Every power chip in the module is switched through its own small resistor, and this wire joins the two.

What it has to meet, in mm, with z = 0 on the copper beneath and x = 0 at the resistor's middle:
- resistor: top contact 1.5 square, at z = 0.4;
- chip: aluminium gate pad 1.3 square, centred on x = 4.65, also at z = 0.4;
- neighbours: load-current wires, 0.5 thick, on both sides at y = ±1.3, and a sense wire that crosses overhead along the same line, its underside 3.28 up at mid-span;
- current: short pulses of about 6 A, with a low average;
- movement: repeated heating and cooling by 80 K;
- quantity: 320,000 a year.

It must touch neither neighbour, and it is attached by a bonding machine.

The gate pad sets the size. A stitch 1.2 mm long just fits on 1.3 mm, and 0.3 mm wire leaves room for its squashed width. The pulses are short, so this section is ample. Aluminium bonds cold to the aluminium pad, without flux or heat near the chip.

Both ends lie at the same height, so the wire is one symmetrical loop. Between the stitches are 3.45 mm, and the loop rises a third of that, enough to flex as the parts move. Its top is at 1.83 mm, 1.45 mm under the sense wire. To the load wires at each side 1.3 - 0.25 - 0.15 = 0.9 mm remains.

The part in OpenSCAD (millimetres):

```openscad
// Gate wire. Here the resistor's middle is at x = 10, not at 0; z = 0 is the copper beneath.

$fn = 96;

GATE = [9, 11];
GATE_X = (GATE[0] + GATE[1]) / 2;
CHIP_T = 0.4;
CHIP_X = 17.75;
GATE_PAD_X = CHIP_X - 3.1;
FINE_D = 0.3;
BOND_L = 1.2;
BOND_SQUASH = 0.02;
LOOP_ANGLE = 50;
LOOP_R = 0.75;
GATE_BONDS = [[GATE_X, CHIP_T], [GATE_PAD_X, CHIP_T]];
ARC_STEPS = 24;

// Middle line [x, z] of a bond wire: flat at each stitch, with loops a third as high as they are long.
function wire_path(bonds, d) =
    let (
        seats = [for (b = bonds) [b[0], b[1] + d / 2 - BOND_SQUASH]],
        slope = tan(LOOP_ANGLE),
        last = seats[len(seats) - 1]
    )
    [
        [seats[0][0] - BOND_L / 2, seats[0][1]],
        for (i = [0 : len(seats) - 2])
            let (
                x0 = seats[i][0] + BOND_L / 2,
                z0 = seats[i][1],
                x1 = seats[i + 1][0] - BOND_L / 2,
                z1 = seats[i + 1][1],
                top = (z0 + z1) / 2 + (x1 - x0) / 3
            )
            each [[x0, z0], [x0 + (top - z0) / slope, top],
                  [x1 - (top - z1) / slope, top], [x1, z1]],
        [last[0] + BOND_L / 2, last[1]]
    ];

// Direction of the line from p to q, in degrees above +x.
function heading(p, q) = atan2(q[1] - p[1], q[0] - p[0]);

// Stations [x, z, heading] along the path, with its corners rounded to radius r.
function rounded_path(path, r) =
    let (n = len(path))
    [
        [path[0][0], path[0][1], heading(path[0], path[1])],
        for (i = [1 : n - 2])
            let (
                a0 = heading(path[i - 1], path[i]),
                a1 = heading(path[i], path[i + 1]),
                side = sign(a1 - a0),
                setback = r * tan(abs(a1 - a0) / 2),
                centre = path[i] - setback * [cos(a0), sin(a0)]
                         + side * r * [-sin(a0), cos(a0)]
            )
            for (k = [0 : ARC_STEPS])
                let (
                    a = a0 + (a1 - a0) * k / ARC_STEPS,
                    p = centre - side * r * [-sin(a), cos(a)]
                )
                [p[0], p[1], a],
        [path[n - 1][0], path[n - 1][1], heading(path[n - 2], path[n - 1])]
    ];

// Round wire of diameter d, swept through the stations.
module sweep_wire(stations, d) {
    n = $fn;
    m = len(stations);
    points = [
        for (s = stations, j = [0 : n - 1])
            let (b = 360 * j / n, h = d / 2 * cos(b))
            [s[0] - h * sin(s[2]), d / 2 * sin(b), s[1] + h * cos(s[2])]
    ];
    faces = [
        [for (j = [n - 1 : -1 : 0]) j],
        for (i = [0 : m - 2], j = [0 : n - 1])
            let (
                k = (j + 1) % n,
                p = i * n + j,
                q = i * n + k
            )
            each [[p, q, q + n], [p, q + n, p + n]],
        [for (j = [0 : n - 1]) (m - 1) * n + j]
    ];
    polyhedron(points = points, faces = faces, convexity = 4);
}

bonds = GATE_BONDS;
d = FINE_D;

path = wire_path(bonds, d);
sweep_wire(rounded_path(path, LOOP_R), d);
```
